Datum: x forward from the wheel axle, y from the middle, z from the floor; mm.
- Backbone of a 7 kg indoor robot that carries 15 kg; 150 a year.
- Two drives, 36 diameter, inserted from outside: axes x 0, z 89; gearbox faces y ±116. Each holder has a 36 spigot, 2 deep, and M4 screws at 45 (x) by 24.
- Wheels at y ±154: 108 N up, 54 N sideways at the floor. Tyres' inner faces y ±139.
- Deck underside z 128; M3 at y ±127, x -168, -130, -57, 22, 80.
- Castor bracket, 76 x 66, rises through at x -212; its feet meet z 60.5, M3 at 98 x 44.
- Packs, 116.6 x 47.6 with corners cut 7 x 45°, enter from below at x -180, y ±74; covers M3 at 134 x 30, straps M3 at y ±41, ±107.
- Skirt flanges lie on z 62.5: M3 at x 142, y 0, ±55; x -264, y ±45, ±75.

One sheet can hold both drives, the castor and the packs in line, so I fold the tray from 2 mm 5052: a floor, two walls at y ±118 and a flange outward from each wall's top for the deck. The flanges end at y ±133, 6 mm short of the tyres.

A wheel puts 108 N x 36 mm + 54 N x 89 mm = 8.7 N m into its wall. Between floor and flange, about 65 mm apart, that is a pair of forces of some 134 N, which both take in their own plane.

The drive holes are 36.6 mm, so a whole gearmotor passes through. The hatches, 119 x 50 mm, leave 1.2 mm round a pack. Two millimetres hold fewer than three turns of an M4 thread, so the holes are sized for pressed-in nuts. The skirts' screws get slots along x, for scatter in the folds. Windows in floor and walls save weight; the floor stays whole where the walls end in front, at x 92.

The model, in CadQuery:

```python
"""Tray."""

import cadquery as cq

PLATE = 2  # tray, battery covers, castor bracket, struts and handles
CLINCH = {3: (4.2, 6.3, 1.5), 4: (5.4, 7.9, 2), 6: (8.7, 11, 4)}  # self-clinching nut: hole, body, height
SCREW_SLOT = (5.4, 3.8)
SKIRT_LOW = 62.5
FRONT_X = 153
REAR_X = -275
LID_TOP_SCREWS = [(-168, -100.5), (-57, -100.5)]
FRONT_FLANGE_Y, REAR_FLANGE_Y, FLANGE_SCREW_IN = (-55, 0, 55), (-75, -45, 45, 75), 11
WHEEL_R = 89
MOTOR_D = 36
HOLDER_BOLTS = (45, 24)
SPIGOT_PLAY = 0.3
CASTOR_X = -212
TRAY_HALF, TRAY_WALL_X, TRAY_FLANGE, DECK_Z = 118, (-186, 92), 13, 128
WALL_TAIL = (-245, 84)  # x, z: behind its flange the wall runs on beside the pack
TRAY_FRONT, TRAY_REAR = (148, 92), (-271, 92)  # x and half width of the floor's ends
TRAY_WINDOWS = [(x, y, 52, 68) for x in (-66, 46) for y in (-48, 48)]  # x, y, length, width; the floor is whole where the walls end and the nose begins
WALL_WINDOWS = [(-72, 96, 62, 36), (-143, 96, 56, 36), (60, 96, 36, 36)]
DECK_SCREWS_X = (-130, 22, 80)
DECK_SCREW_Y = 127
WINDOW_CORNER = 8
BRACKET_HALF = 38
BRACKET_LENGTH = 66
BRACKET_SCREWS = (98, 44)
PACK_X = -180
PACK_Y = 74
STRAP_PITCH = 66
HATCH = (119, 50)
HATCH_SCREWS = (134, 30)


def grid(x, y, along, across):
    return [(x + i * along / 2, y + j * across / 2) for i in (-1, 1) for j in (-1, 1)]


def floor_window(x, y, length, width, corner):
    return (
        cq.Workplane("XY", origin=(x, y, SKIRT_LOW))
        .box(length, width, 4 * PLATE)
        .edges("|Z")
        .fillet(corner)
    )


(nose, nose_half), (tail, tail_half), (x0, x1) = TRAY_FRONT, TRAY_REAR, TRAY_WALL_X
under = SKIRT_LOW - PLATE
bend = 2 * PLATE  # outside radius of a fold

# Floor, up to the folds
floor_half = TRAY_HALF - bend
floor_tail = WALL_TAIL[0] - bend * (WALL_TAIL[0] - tail) / (TRAY_HALF - tail_half)
floor_nose = x1 + bend * (nose - x1) / (TRAY_HALF - nose_half)
floor = (
    cq.Workplane("XY", origin=(0, 0, under))
    .polyline([
        (tail, -tail_half), (floor_tail, -floor_half), (floor_nose, -floor_half), (nose, -nose_half),
        (nose, nose_half), (floor_nose, floor_half), (floor_tail, floor_half), (tail, tail_half),
    ])
    .close()
    .extrude(PLATE)
)

# Folded section of a wall and its flange, trimmed to the outline seen from the side
section = (
    cq.Workplane("YZ", origin=(WALL_TAIL[0], 0, 0))
    .moveTo(0, under)
    .lineTo(floor_half, under)
    .tangentArcPoint((bend, bend))
    .lineTo(TRAY_HALF, DECK_Z - bend)
    .tangentArcPoint((PLATE, PLATE))
    .lineTo(TRAY_HALF + PLATE + TRAY_FLANGE, DECK_Z - PLATE)
    .lineTo(TRAY_HALF + PLATE + TRAY_FLANGE, DECK_Z)
    .lineTo(TRAY_HALF + PLATE, DECK_Z)
    .tangentArcPoint((-bend, -bend))
    .lineTo(TRAY_HALF - PLATE, under + bend)
    .tangentArcPoint((-PLATE, -PLATE))
    .lineTo(0, SKIRT_LOW)
    .close()
    .extrude(x1 - WALL_TAIL[0])
)
slope = (x0 - WALL_TAIL[0]) / (DECK_Z - PLATE - WALL_TAIL[1])
outline = (
    cq.Workplane("XZ")
    .polyline([
        (WALL_TAIL[0], under - 1), (x1 + 1, under - 1), (x1 + 1, DECK_Z + 1), (x0, DECK_Z + 1),
        (x0, DECK_Z - bend), (x0 - PLATE * slope, DECK_Z - bend), WALL_TAIL,
    ])
    .close()
    .extrude(2 * TRAY_HALF, both=True)
)
tray = floor.union(section.intersect(outline).mirror("XZ", union=True))

# Windows in the floor, castor opening and hatches
for x, y, length, width in TRAY_WINDOWS:
    tray = tray.cut(floor_window(x, y, length, width, WINDOW_CORNER))
tray = tray.cut(floor_window(CASTOR_X, 0, 2 * BRACKET_HALF + 6, BRACKET_LENGTH + 2, 1))
for y in (-PACK_Y, PACK_Y):
    tray = tray.cut(floor_window(PACK_X, y, *HATCH, WINDOW_CORNER))

# Windows through both walls
for x, z, length, height in WALL_WINDOWS:
    tray = tray.cut(
        cq.Workplane("XY", origin=(x, 0, z))
        .box(length, 3 * TRAY_HALF, height)
        .edges("|Y")
        .fillet(WINDOW_CORNER)
    )

# Motor spigots and holder bolts, through both walls
tray = tray.cut(
    cq.Workplane("XZ", origin=(0, 0, WHEEL_R))
    .circle(MOTOR_D / 2 + SPIGOT_PLAY)
    .rarray(*HOLDER_BOLTS, 2, 2)
    .circle(CLINCH[4][0] / 2)
    .extrude(TRAY_HALF + PLATE, both=True)
)

# Clinch nuts in the flanges and the floor
deck_x = [*DECK_SCREWS_X, *(x for x, _ in LID_TOP_SCREWS)]
nuts = [(x, y) for x in deck_x for y in (-DECK_SCREW_Y, DECK_SCREW_Y)]
nuts += grid(CASTOR_X, 0, *BRACKET_SCREWS)
for y in (-PACK_Y, PACK_Y):
    nuts += [(PACK_X, y - STRAP_PITCH / 2), (PACK_X, y + STRAP_PITCH / 2)]
    nuts += grid(PACK_X, y, *HATCH_SCREWS)
tray = tray.cut(cq.Workplane("XY").pushPoints(nuts).circle(CLINCH[3][0] / 2).extrude(DECK_Z + PLATE))

# Screw slots at the front and rear flanges
slots = [(FRONT_X - FLANGE_SCREW_IN, y) for y in FRONT_FLANGE_Y]
slots += [(REAR_X + FLANGE_SCREW_IN, y) for y in REAR_FLANGE_Y]
tray = tray.cut(cq.Workplane("XY").pushPoints(slots).slot2D(*SCREW_SLOT).extrude(DECK_Z))

result = tray
```
